- Holds the output bearing of a robot arm's joint drive against the drive's housing, and centres it there.
- z = 0 is the output face, with z running into the drive.
- Bearing: outside 66, from z = 5.5 to 13.5. Its outer ring stands still.
- Output hub: 55 across, turning inside the front. The link bolted to it turns too, with its face at z = 1.
- Housing: front face at z = 13.5, with an outside thread 67 x 0.75 up to z = 19, then, from z = 20.5, a plain register of 67.58 up to its 70 mm body at z = 23.5.
- Nothing may stand out beyond the 70 mm body.
- Worst tilting moment on the bearing: 42 N m.
- Ten a year, four of them black. It is seen from outside.

Screws through the rim would need a flange wider than the 70 mm body, so the cap itself is the nut. It is turned from 7075 tube, and the four black ones are anodised.

A lip with a 61 mm bore covers 2.5 mm of the bearing's outer ring and pulls it onto the housing's face. In front of the lip the bore narrows to 55.5, leaving 0.25 mm round the hub against grit. The front face lies at z = 2, 1 mm clear of the turning link.

A fine thread alone centres poorly. Behind its 6 mm of thread the cap therefore has a plain 67.6 mm bore that runs on the housing's register. It ends at 23.3, 0.2 mm short of the body, so the bearing is clamped before the cap bottoms.

42 N m on a 67 mm ring is about 2.5 kN of pull. The thinnest loaded section, 70 over 67.4, has 281 mm²: 9 MPa.

Two shallow 2.5 mm holes in the front take a pin spanner.

The model, in build123d:

```python
"""Arm bearing cap."""

import math
from dataclasses import dataclass
from build123d import *

@dataclass
class Drive:
    """A joint drive. z runs from the output face to the tail, which plugs into the link that carries it."""
    name: str
    od: float
    tail: float
    hub: float
    plate: float  # the hub's floor
    bolts: tuple  # output: circle, count, thread
    race: tuple  # crossed roller bearing: bore, outside, width
    cap_thread: float
    spline: tuple  # circular spline: outside, width, bolt circle, thread
    cup: tuple  # flexspline: pitch diameter, depth, boss, boss thickness, bolt circle, thread, count
    ball: tuple  # rotor bearings: bore, outside, width
    ball_ring: float  # outside of their inner rings
    flat: float  # from the axis to the flats on the rotor shaft
    sleeve: float
    magnet_ring: tuple  # outside, thickness
    motor: tuple  # outside, stack, end winding, stator bore, rotor bore
    brake: tuple  # outside, length, bore, disc, bolt circle, thread, screw length
    thrust: float  # ring behind the output bearing, where the housing's mouth is too wide to bear it
    flange: float  # the housing's body behind the circular spline
    screws: tuple  # lengths of those in the end shield, the circular spline and the flexspline
    radial: tuple  # screws in the tail: count, thread, z
    stub: float  # idler journal on the socket
    board_d: float
    ratio: int
    rating: tuple  # rated and peak N m, degrees a second
    race0: float = 5.5  # where the output bearing begins

    def __post_init__(self):
        self.race1 = self.race0 + self.race[2]
        self.mouth = self.race1 + self.thrust
        self.register = self.cap_thread + 0.6  # centres the cap, and the output bearing in it, on the housing
        self.spline0 = self.plate + self.cup[1]
        self.spline1 = self.spline0 + self.spline[1]
        self.step = self.spline1 + self.flange
        self.front_ball = self.spline1 + 2
        self.stack0 = self.front_ball + self.ball[2] + 1 + self.motor[2]
        self.stack1 = self.stack0 + self.motor[1]
        self.rear_ball = self.stack1 + 2
        self.shield = self.stack1 + self.motor[2] + 1
        self.floor = self.rear_ball + self.ball[2] + 2
        self.board = self.floor + self.brake[1] + 1.5
        self.magnet = self.board - MAGNET_GAP - self.magnet_ring[1]
        self.shaft_end = self.magnet - 0.6
        self.room = self.board + LOOM_ROOM
        self.back = self.room + 2
        self.gap = self.back + 0.5 - PILOT  # between the cheeks of a fork
        self.centre = PILOT + self.gap / 2
        self.shield_d, self.shield_bore = self.motor[0] + 6, self.brake[0] + 1
        self.board_bore, self.board_pcd, self.board_hole = self.sleeve + 2 * BUSH_WALL, (self.board_d - 2 + self.shield_bore) / 2, 2.7


PILOT, FINE, RELIEF = 1, 0.75, 1.5  # depth of a link's recess on a hub; pitch and relief of the drives' ring threads
MAGNET_GAP = 0.4
BUSH_WALL = 0.8
LOOM_ROOM = 7
ARM = Drive("Arm", od=70, tail=62, hub=55, plate=8, bolts=(38, 4, 5), race=(50, 66, 8), cap_thread=67, spline=(60, 6.5, 54, 3), cup=(43.2, 21.5, 27, 3.5, 19, 5, 6),
            ball=(12, 18, 4), ball_ring=14, flat=5.4, sleeve=8, magnet_ring=(16, 3), motor=(50, 10, 4, 35, 26), brake=(44, 9, 24, 32, 38, 2, 8), thrust=0, flange=3.5,
            screws=(8, 12, 10), radial=(4, 4, 44.8), stub=16, board_d=58, ratio=120, rating=(31, 60, 120))
CUT = Mode.SUBTRACT
FLIP = Rot(180, 0, 0)


def polar(r, angle):
    return r * math.cos(math.radians(angle)), r * math.sin(math.radians(angle))


def bolt_circle(pcd, count, start=0, on=Pos()):
    return [on * Pos(*polar(pcd / 2, start + k * 360 / count)) for k in range(count)]


@dataclass
class Holes:
    """Like holes; each runs along -z of its place."""
    places: list
    d: float
    depth: float
    tap: float = 0
    tap_depth: float = 0
    sink: float = 0
    counterbore: tuple = (0, 0)
    end: str = "through"  # or "point", "flat"
    ream: bool = False

    def seats(self):
        return [p * Pos(0, 0, -self.counterbore[1]) for p in self.places]


def drill(holes):
    for h in holes:
        r, (wide, sunk) = h.d / 2, h.counterbore
        mouth = ([(h.sink / 2 + 0.2, 0.2), (r, r - h.sink / 2)] if h.sink else [(wide / 2, 0), (wide / 2, -sunk), (r, -sunk)] if wide
                 else [(h.tap / 2, 0), (h.tap / 2, -h.tap_depth), (r, -h.tap_depth)] if h.tap else [(r, 0)])
        wall = mouth[:-1] if h.tap_depth == h.depth else [*mouth, (r, -h.depth)]
        section = Plane.XZ * outline((0, wall[0][1]), *wall, (0, -h.depth - (h.end == "point") * r / math.tan(math.radians(59))))
        with Locations(*h.places):
            add(Solid.revolve(section, 360, Axis.Z), mode=CUT)


def outline(*corners):
    """A face through corners (u, v) or (u, v, radius)."""
    spots, ends = [Vector(*c[:2]) for c in corners], []
    for k, (corner, at) in enumerate(zip(corners, spots)):
        if len(corner) == 2:
            ends.append((at, None, at))
            continue
        a, b = (spots[k - 1] - at).normalized(), (spots[(k + 1) % len(spots)] - at).normalized()
        half = math.acos(a.dot(b)) / 2
        ends.append((at + a * corner[2] / math.tan(half), at + (a + b).normalized() * corner[2] * (1 / math.sin(half) - 1), at + b * corner[2] / math.tan(half)))
    return closed(ends)


def closed(arcs):
    edges = []
    for (start, middle, end), following in zip(arcs, arcs[1:] + arcs[:1]):
        if middle is not None:
            edges.append(Edge.make_three_point_arc(start, middle, end))
        if (following[0] - end).length > 1e-6:
            edges.append(Edge.make_line(end, following[0]))
    return Face(Wire(edges))


@dataclass
class Turned:
    """A round piece along z. From start, outside and inside list (diameter, z where it ends). Threads: (male, diameter, from the open end, to)."""
    start: float
    outside: list
    inside: list = ()
    threads: list = ()
    edge: float = 0.4  # lead-in chamfer
    pitch: float = FINE

    def side(self, steps, sign):
        """The corners (r, z) of the outside (sign 1) or the inside (-1), with their chamfers."""
        corners, z0 = [], self.start
        reliefs = [k for k in range(1, len(steps) - 1) if sign * steps[k][0] < min(sign * steps[k - 1][0], sign * steps[k + 1][0]) and steps[k][1] - steps[k - 1][1] <= RELIEF]
        for k, (d, z1) in enumerate(steps):
            r = d / 2
            c0, c1 = (0 if n in reliefs else min(self.edge, max(sign * (d - steps[n][0]) / 2, 0)) if 0 <= n < len(steps) else self.edge for n in (k - 1, k + 1))
            corners += ([(r - sign * c0, z0)] if c0 else []) + [(r, z0 + c0), (r, z1 - c1)] + ([(r - sign * c1, z1)] if c1 else [])
            z0 = z1
        return [p for p, q in zip(corners, [(-1, 0)] + corners) if math.dist(p, q) > 1e-6]

    def sketch(self):
        inner = self.side(self.inside, -1) or [(0, self.start), (0, self.outside[-1][1])]
        return Plane.XZ * outline(*self.side(self.outside, 1), *inner[::-1])


def cap_profile(d):
    threaded = d.mouth + 6
    return Turned(2, [(d.od, threaded + 3.8)], [(d.hub + 0.5, d.race0 - 1), (d.race[1] - 5, d.race0), (d.race[1], d.race1 - RELIEF), (d.cap_thread + 0.4, d.race1),
                                                (d.cap_thread, threaded), (d.register, threaded + 3.8)], [(False, d.cap_thread, threaded, d.race1)], edge=0.3)


def cap_holes(d):
    return [Holes(bolt_circle(d.od - 7, 2, 0, Pos(0, 0, 2) * FLIP), 2.5, 1.2, end="point")]  # for a pin spanner


profile = cap_profile(ARM)
holes = cap_holes(ARM)

with BuildPart() as piece:
    revolve(profile.sketch(), Axis.Z)
    drill(holes)

result = piece.part
```
